Grit and salt water must stay out of a greased ball joint for the life of the car. This part seals between its fixed housing and its moving stud. Heights are from the ball's centre.

- Housing: a groove 43 mm across from 12.5 to 15.2, with a 45.2 mm rib below it. Above it a 45 degree flank widens to 46.6 mm at 17. A steel plate covers everything at 18.
- The housing's rounded lower end reaches down to -8.1, about 17 mm from the axis.
- Stud: a 17 mm seat from -16.2 down to the knuckle's face at -20.5, with a 20 mm shoulder above.
- The stud tilts 25 degrees every way about the centre and turns endlessly.
- Two-turn wire rings will press on both ends, 2.9 mm high at the top and 2.5 mm at the bottom.
- -40 to 100 °C, grease inside.
- Yearly need: 20,000.

The wall must follow 25 degrees of tilt in a short height, so it is chloroprene rubber, about 1.8 mm thick. At the bottom it turns inward and folds back up to the collar, 1.4 mm thick there. Tilting unrolls this fold before it stretches the wall.

Both ends are moulded 0.6 mm a side under their seats: 41.8 mm on the groove and 15.8 mm on the stud. The bead also fills the 45 degree flank and ends 0.2 mm under the plate. Outside, each end has a groove for its wire ring.

The collar butts against the stud's shoulder. Its dished lip, 28.8 mm across, reaches 0.5 mm past the knuckle's face, so fitting the knuckle presses it up as a first barrier to spray.

It is injection moulded. The mould parts at the widest line, 50.6 mm across, where a small ridge takes the flash. Slides free the bead, a plug frees the collar's lip, and the rubber stretches off the core.

The part in FreeCAD (millimetres):

```python
"""Boot."""

import math

import FreeCAD as App
import Part
from FreeCAD import Vector

SHANK_D, SHANK_Z = 17, -16.2  # the boot's collar runs here
STOP_D = 20
SHOULDER_Z = 18
HEAD_D, HEAD_H = 46.6, 1  # bears on the plate, over a 45 degree buttress
GROOVE_D, GROOVE_Z = 43, 12.5  # takes the boot's bead
RIB_D = 45.2
EDGE = 0.5
WAIST = (25.3, -1.8)  # radius and height
BELL = [(23.9, 13), (24.9, 8), WAIST, (23, -10.5), (17.4, -18.5)]
WALL, STRETCH = 1.8, 0.6  # moulded so much a side under its seats; with the rings the bead presses with 1.3 bar, the collar with 4
RIDGE_R = 0.45  # on the mould's parting line
BEAD_D, BEAD_Z, BEAD_H = 49.4, 17.8, 1.9
COLLAR_LIP_D, COLLAR_LIP_H, COLLAR_Z, DISH = 28.8, 1.1, -21, 0.8  # the dished lip lies on the knuckle
COLLAR_D, FOLD_D, FOLD_Z, FOLD_R, FOLD_T = 22, 30, -17.2, 8, 1.4  # the wall folds back up into the bell, and unrolls as the stud tilts
HEAD_Z = SHOULDER_Z - HEAD_H
FLANK_Z = HEAD_Z - (HEAD_D - GROOVE_D) / 2


def point(r, z):
    """The point of the section at a radius and a height."""
    return Vector(r, 0, z)


def round_start(points, radius, distance):
    """A spline cut back to a rounding at its start, its new start, and the rounding's centre, which lies a radius from the next line too."""
    curve = Part.BSplineCurve()
    curve.interpolate([point(r, z) for r, z in points])
    edge = curve.toShape()
    end = curve.LastParameter
    low, high = 0, end / 2
    for _ in range(50):
        u = (low + high) / 2
        tangent = edge.tangentAt(u)
        centre = edge.valueAt(u) + Vector(-tangent.z, 0, tangent.x) * radius
        if distance(centre) < radius:
            low = u
        else:
            high = u
    return curve.toShape(u, end), edge.valueAt(u), centre


def arc(centre, start, end, radius):
    """The shorter arc about a centre."""
    middle = centre + (start + end - centre * 2).normalize() * radius
    return Part.Arc(start, middle, end).toShape()


def arc_centre(left, right, radius):
    """The centre of an arc that arches over from left to right."""
    chord = right - left
    down = Vector(chord.z, 0, -chord.x).normalize()
    return (left + right) * 0.5 + down * math.sqrt(radius**2 - (chord.Length / 2) ** 2)


def round_fold(corner, towards, centre, radius, reach):
    """The start, centre and end of a rounding from a line to a fold's arc; its centre lies within reach of the fold's."""
    along = (towards - corner).normalize()
    offset = corner + Vector(-along.z, 0, along.x) * WALL - centre
    b = offset.dot(along)
    root = math.sqrt(b**2 - offset.dot(offset) + reach**2)
    back = min(-b - root, -b + root, key=abs)
    direction = offset + along * back
    return corner + along * back, centre + direction, centre + direction.normalize() * radius


def lines(corners):
    """The lines through corners, given by radius, height and, where rounded, the rounding's radius."""
    points = [point(*c[:2]) for c in corners]
    edges = []
    start = points[0]
    for i in range(1, len(points) - 1):
        corner = points[i]
        if len(corners[i]) == 3:
            radius = corners[i][2]
            before = (points[i - 1] - corner).normalize()
            after = (points[i + 1] - corner).normalize()
            half = before.getAngle(after) / 2
            first = corner + before * (radius / math.tan(half))
            last = corner + after * (radius / math.tan(half))
            centre = corner + (before + after).normalize() * (radius / math.sin(half))
            edges += [Part.makeLine(start, first), arc(centre, first, last, radius)]
            start = last
        else:
            edges.append(Part.makeLine(start, corner))
            start = corner
    edges.append(Part.makeLine(start, points[-1]))
    return edges


neck, foot_z = BELL[0][0], BELL[-1][1]
lip_z, bead_z = COLLAR_Z + COLLAR_LIP_H, BEAD_Z - BEAD_H
bore, bead = SHANK_D / 2 - STRETCH, GROOVE_D / 2 - STRETCH
foot, arch, valley = (FOLD_D / 2, foot_z), (COLLAR_D / 2, FOLD_Z + FOLD_T), ((FOLD_D / 2 + BELL[-1][0]) / 2, foot_z + FOLD_T)
inside = [(RIB_D / 2, GROOVE_Z), *[(r - WALL, z) for r, z in BELL[1:-1]], valley]

# the bell's outer face, rounded into the foot
outer, outer_start, outer_centre = round_start(BELL[::-1], WALL, lambda c: c.z - foot_z)
outer_end = point(outer_centre.x, foot_z)

# its inner face, rounded into the fold
fold_r = FOLD_R + FOLD_T
fold_centre = arc_centre(point(*arch), point(*valley), fold_r)
inner, inner_start, inner_centre = round_start(inside[::-1], EDGE, lambda c: (c - fold_centre).Length - fold_r)
inner_end = fold_centre + (inner_centre - fold_centre).normalize() * fold_r

# the fold's own corners
under_end = point(COLLAR_D / 2, FOLD_Z)
under_centre = arc_centre(under_end, point(*foot), FOLD_R)
foot_start, foot_centre, foot_end = round_fold(point(*foot), outer_end, under_centre, FOLD_R, FOLD_R + WALL)
arch_start, arch_centre, arch_end = round_fold(point(*arch), point(STOP_D / 2, SHANK_Z), fold_centre, fold_r, fold_r - WALL)

rim = lines(
    [BELL[0], (neck, bead_z), (BEAD_D / 2, bead_z, EDGE), (BEAD_D / 2, BEAD_Z, EDGE),
     (HEAD_D / 2, BEAD_Z), (HEAD_D / 2, HEAD_Z), (bead, FLANK_Z), (bead, GROOVE_Z), inside[0]]
)
collar = [
    arc(outer_centre, outer_start, outer_end, WALL),
    Part.makeLine(outer_end, foot_start),
    arc(foot_centre, foot_start, foot_end, WALL),
    arc(under_centre, foot_end, under_end, FOLD_R),
    *lines(
        [(COLLAR_D / 2, FOLD_Z), (COLLAR_D / 2, lip_z + DISH / 2), (COLLAR_LIP_D / 2, lip_z, EDGE),
         (COLLAR_LIP_D / 2, COLLAR_Z, EDGE), (bore, COLLAR_Z + DISH, EDGE), (bore, SHANK_Z, EDGE),
         (STOP_D / 2, SHANK_Z), (arch_start.x, arch_start.z)]
    ),
    arc(arch_centre, arch_start, arch_end, WALL),
    arc(fold_centre, arch_end, inner_end, fold_r),
    arc(inner_centre, inner_end, inner_start, EDGE),
]
section = Part.Face(Part.Wire([outer, *rim, inner, *collar[::-1]]))
boot = section.revolve(Vector(0, 0, 0), Vector(0, 0, 1), 360)

# the ridge's section is closed inside the wall
ridge_x, ridge_z = WAIST
ridge_in = RIDGE_R / 2**0.5
ridge_low = point(ridge_x - ridge_in, ridge_z - ridge_in)
ridge_high = point(ridge_x - ridge_in, ridge_z + ridge_in)
ridge_wire = Part.Wire(
    [
        Part.Arc(ridge_low, point(ridge_x + RIDGE_R, ridge_z), ridge_high).toShape(),
        Part.makeLine(ridge_high, ridge_low),
    ]
)
ridge = Part.Face(ridge_wire).revolve(Vector(0, 0, 0), Vector(0, 0, 1), 360)

result = boot.fuse(ridge)
Part.show(result)
```
